Design the inner insulating board for the right wall of a 2,000 °C furnace chamber, through which three live heater stems pass. From the chamber's axis and front edge, it stands between a hot-face liner at 168 and a foil at 198 mm, between roof and floor boards 168 mm above and below, and from 0 to 430 mm back; two M8 bolts cross it at axis height, 110 and 330 mm back, and the 35 mm stems 90 mm lower, at 101, 231 and 361 mm, each sheathed behind the board by a 46 mm alumina sleeve, whose soft packing ring, 56 mm outside, ends on the cold face. Hot, the board moves up to 3.1 mm back and 1.3 mm up past the stems, which must never touch it; with an equal outer layer, 1.1 m² of wall may lose 20 kW at 1,800 °C, in vacuum or inert gas, for 20 furnaces a year.

The board has to insulate, back up three packings and stay off live stems. It is routed from rigid graphite felt board of 0.2 g/cm³, which stands the heat but conducts, so a touching stem would short to the wall.

It measures 336 x 430 x 30 mm. With 0.6 W/mK assumed, two such layers lose 1.1 x 0.6 x 1,750 / 0.06 = 19 kW; one alone would lose twice that.

The stem holes are 44 mm: small enough to leave over 4 mm of seat under the packing's outer edge, and 4.5 mm clear of a centred stem. They are not drilled on the cold stem centres. Each is set forward and down by half its travel, 1.6 and 0.7 mm at the rear one, so about 2.8 mm stays free both cold and hot. On the cold centres, the rear stem would be left with 1.1 mm at full heat. Two 8.5 mm holes pass the bolts.

The part in CadQuery (millimetres):

```python
"""Inner right felt. Its holes are smaller than the stems' sleeves, whose packing ends against it.

x runs down from the chamber's axis, y back from the board's front edge, z outward from its hot face.
The y constants below count from 160 mm ahead of that edge.
"""

import cadquery as cq

SHEET = 2
ZONE_Y = 160
ZONE_LENGTH = 430
ZONE_HALF = 165
FELT = 30
LINER = 3
FOIL = 0.4
INNER_HALF = ZONE_HALF + LINER                  # the hot face of the inner felt; OUTER_HALF is that of the outer felt
OUTER_HALF = INNER_HALF + FELT + FOIL
CASING_HALF = OUTER_HALF + FELT                 # inside the sheet
CASING_OUT = CASING_HALF + SHEET
FELT_HOLE = 8.5
FELT_BOLT_Y = (270, 490)
CROSS_BAR = (420, 40, 15)
RUNNER = (30, 6)
RUNNER_SCREW_Y = 138
LEDGE_V = -(CASING_OUT + CROSS_BAR[2] + RUNNER[1])
LOOP_Y = (245, 375, 505)
ROD_OFFSET = 16
FEED_V = -90
FEED_Y = [y + ROD_OFFSET for y in LOOP_Y]
GROWTH = 0.0082                                 # the hot casing grows away from the runners' screws
FEED_HOLES = [(y - round(GROWTH * (y - RUNNER_SCREW_Y) / 2, 1), FEED_V - round(GROWTH * (FEED_V - LEDGE_V) / 2, 1)) for y in FEED_Y]  # y, v: in line with the stems at half heat
SLEEVE_D = 46

# A wall of one layer, with its hot face on z = 0
result = (
    cq.Workplane("XY")
    .box(2 * INNER_HALF, ZONE_LENGTH, FELT, centered=(True, False, False))
    .faces(">Z")
    .workplane(origin=(0, 0, FELT))
    .pushPoints([(0, y - ZONE_Y) for y in FELT_BOLT_Y])
    .hole(FELT_HOLE)
    .pushPoints([(-v, y - ZONE_Y) for y, v in FEED_HOLES])
    .hole(SLEEVE_D - 2)
)
```
